Task: the body that joins the two side arms of a tilting camera to the spindle that rolls them. Datum is the tilt axis, y rearward, z up.

The camera sweeps a radius of 51.2 about that axis. Arms bolt on at x ±26 with M3 screws at y 63.5 and 88.5, z ±8.5, and 3 mm dowels at y 61.5 and 90.5. A 16 mm motor lies across at y 76. Leads whose plugs are 5.7 across pass into the arms at y 77: z 12.5 on the right, −12.5 on the left.

Behind, at y 101, is the spindle's disc, 72 across: a 37.96 pilot 3 long, M3 screws at x ±22, z ±24, and a 3 mm dowel at x 12, z −23. A round circuit board, 36 across, goes in from there on two 12 mm posts with M2.5 threads, at x 0, z ±15.

Gas inside at 0.7 bar, sewage outside to 10 m. 150 a year, low weight, no tooling.

Low weight and no tooling point to aluminium 6061-T6, milled from a block and nickel-plated. It is 52 wide between the arms and 56 high, so that the disc's screws at z ±24 find metal.

The front is a cylindrical throat of radius 52.5, which leaves 1.3 round the swinging camera. The lips above and below it are hollowed with a ball mill.

From the rear a 38 mm bore, 27 deep, takes pilot and board. The board stands on 12 mm posts, which puts it 1.5 behind the 17 mm cross bore for the motor. The two rooms open into each other, so motor leads need no extra hole. Between throat and motor bore 15 mm stays solid.

O-ring grooves surround the opening on each side and at the rear. All screw holes are blind. Lead holes are 6.2. A threaded M8 × 1 port on top opens into the board room.

The part in CadQuery (millimetres):

```python
"""Fork base."""

import math
import cadquery as cq

SNUG = 0.015  # holes for bought pins and bearings that only friction holds are this much under size
POINT = 140  # point angle of the carbide drills
PITCH = {2: 0.4, 2.5: 0.45, 3: 0.5, 4: 0.7, 5: 0.8, 6: 1}
SQUEEZE = 0.8  # an O-ring or gasket keeps this share of its thickness
CORD, CORD_GROOVE = 1.5, 2  # usual O-ring section and the width of its groove
DISC_Y = 27
DISC_SCREWS = [(x, z) for x in (-22, 22) for z in (-24, 24)]  # outside the rear O-ring groove
DISC_DOWEL = (12, -23)  # the fork goes on one way up only
FINE_M = 0.8
PINION_Z = 20
TILT_Z = 34
AXIS_BOARD_POST = 15
TILT_Y = -74
BASE_HALF, BASE_H, BASE_EDGE, THROAT = 26, 28, 3, 52.5
BASE_END = DISC_Y - TILT_Y
SCOOP_FROM, SCOOP_R, SCOOP_SLOPE, PIN_HOLE_Y = 68, 53, 13, 54
PLUG_Y, PLUG_D, PLUG_H = 87, 20, 2.5
BASE_BORE, BASE_FLOOR, BASE_RING_R, SIDE_RING_R = 38, 74, 21.7, 19.7
FORK_STEP_R = 44.5
TILT_IDLERS = [k * FINE_M * TILT_Z for k in (1, 2)]
TILT_MOTOR_Y = TILT_IDLERS[1] + FINE_M * (TILT_Z + PINION_Z) / 2
FORK_SCREWS = [(TILT_MOTOR_Y + y, z) for y in (-12.5, 12.5) for z in (-8.5, 8.5)]
FORK_DOWELS = [(TILT_MOTOR_Y + y, 0) for y in (-14.5, 14.5)]
WIRE_Z = 12.5
WIRE_D = 6.2
HEAD_MOTOR_D = 16
UP = (0, 0, 1)
RIGHT = (1, 0, 0)
BACK = (0, 1, 0)


def polar(r, angle):
    return r * math.cos(math.radians(angle)), r * math.sin(math.radians(angle))


class Holes:
    """Equal holes. kind: drill, flat (flat floor), ream, seat (bored H7), tap, or chamfer (a mouth only); out: the way their mouths face."""

    def __init__(self, name, kind, d, depth, spots, out=UP, through=False, mouth=0, fine=0):
        self.name = name
        self.kind = kind
        self.d = d
        self.depth = depth
        self.spots = spots
        self.out = out
        self.through = through
        self.mouth = mouth
        self.fine = fine

    @property
    def pitch(self):
        return self.fine or PITCH[self.d]

    @property
    def drill(self):
        return round({"tap": self.d - (self.pitch if self.kind == "tap" else 0), "ream": round(self.d - 0.2, 1)}.get(self.kind, self.d), 2)

    @property
    def drilled(self):
        """Depth of the drill's full diameter."""
        if self.through or self.kind not in ("tap", "ream"):
            return self.depth
        return self.depth + (2 * self.pitch if self.kind == "tap" else 0.7)


def hole_shape(h):
    r, core = h.d / 2, h.drill / 2
    corners = [(0, 0), (h.mouth / 2, 0), (r, r - h.mouth / 2)] if h.mouth else [(0, 0), (r, 0)]
    if h.through or h.kind in ("flat", "seat"):
        corners += [(r, -h.depth), (0, -h.depth)]
    else:
        corners += [(r, -h.depth), (core, -h.depth)] if core < r else []
        corners += [(core, -h.drilled), (0, -h.drilled - core / math.tan(math.radians(POINT / 2)))]
    return cq.Workplane("XZ").polyline(corners).close().revolve(360, (0, 0, 0), (0, 1, 0)).val()


def drill(body, table):
    """Cuts the holes of a table out of the piece that is being built."""
    for h in table:
        shape = hole_shape(h)
        for spot in h.spots:
            body = body.cut(cq.Workplane(obj=shape.moved(cq.Location(cq.Plane(origin=spot, normal=h.out)))))
    return body


def round_groove(plane, origin, r, depth):
    return (
        cq.Workplane(plane, origin=origin)
        .circle(r + CORD_GROOVE / 2)
        .circle(r - CORD_GROOVE / 2)
        .extrude(depth)
    )


PLUG_SEAT = BASE_H - PLUG_H
BASE_HOLES = [
    Holes("board room", "seat", BASE_BORE, BASE_END - BASE_FLOOR, [(0, BASE_END, 0)], BACK, mouth=BASE_BORE + 0.8),
    Holes("disc screws", "tap", 3, 7, [(x, BASE_END, z) for x, z in DISC_SCREWS], BACK),
    Holes("disc dowel", "ream", 3 - SNUG, 4.5, [(DISC_DOWEL[0], BASE_END, DISC_DOWEL[1])], BACK),
    Holes("standoffs", "tap", 2.5, 5, [(0, BASE_FLOOR, z) for z in (-AXIS_BOARD_POST, AXIS_BOARD_POST)], BACK),
    Holes("motor room", "drill", HEAD_MOTOR_D + 1, 2 * BASE_HALF, [(BASE_HALF, TILT_MOTOR_Y, 0)], RIGHT, True),
    Holes("plug recess", "flat", PLUG_D + 0.5, PLUG_H, [(0, PLUG_Y, BASE_H)]),
    Holes("plug seal", "seat", 11.4, CORD * SQUEEZE, [(0, PLUG_Y, PLUG_SEAT)]),
    Holes("fill port", "tap", 8, PLUG_SEAT - 18.2, [(0, PLUG_Y, PLUG_SEAT)], through=True, fine=1),
    Holes("upright mark", "flat", 2.5, 7, [(0, PIN_HOLE_Y, BASE_H)]),
    *[h for s in (1, -1) for h in (
        Holes("arm screws", "tap", 3, 5.8, [(s * BASE_HALF, y, z) for y, z in FORK_SCREWS], (s, 0, 0)),
        Holes("dowels", "ream", 3 - SNUG, 4, [(s * BASE_HALF, y, z) for y, z in FORK_DOWELS], (s, 0, 0)),
        Holes("wire way", "drill", WIRE_D, 17, [(s * BASE_HALF, TILT_MOTOR_Y + 1, s * WIRE_Z)], (s, 0, 0)))],
]


def scoop_plane(s):
    """Square to the axis of the hollow in the base's upper (1) or lower (-1) lip."""
    normal, down = polar(SCOOP_R, 90 + SCOOP_SLOPE), polar(1, 180 + SCOOP_SLOPE)
    return cq.Plane((0, SCOOP_FROM + normal[0], s * (BASE_H + normal[1])), RIGHT, (0, down[0], s * down[1]))


base = (
    cq.Workplane("XY", origin=(0, FORK_STEP_R + 1, 0))
    .box(2 * BASE_HALF, BASE_END - FORK_STEP_R - 1, 2 * BASE_H, centered=(True, False, True))
    .edges("|Y")
    .fillet(BASE_EDGE)
    .cut(cq.Workplane("YZ").circle(THROAT).extrude(2 * BASE_HALF, both=True))
)
for s in (1, -1):
    base = base.cut(cq.Workplane(scoop_plane(s)).circle(SCOOP_R).extrude(BASE_H, both=True))
    base = base.cut(round_groove("YZ", (s * BASE_HALF, TILT_MOTOR_Y, 0), SIDE_RING_R, -s * CORD * SQUEEZE))
base = base.cut(round_groove("XZ", (0, BASE_END, 0), BASE_RING_R, CORD * SQUEEZE))
base = drill(base, BASE_HOLES)

result = base
```
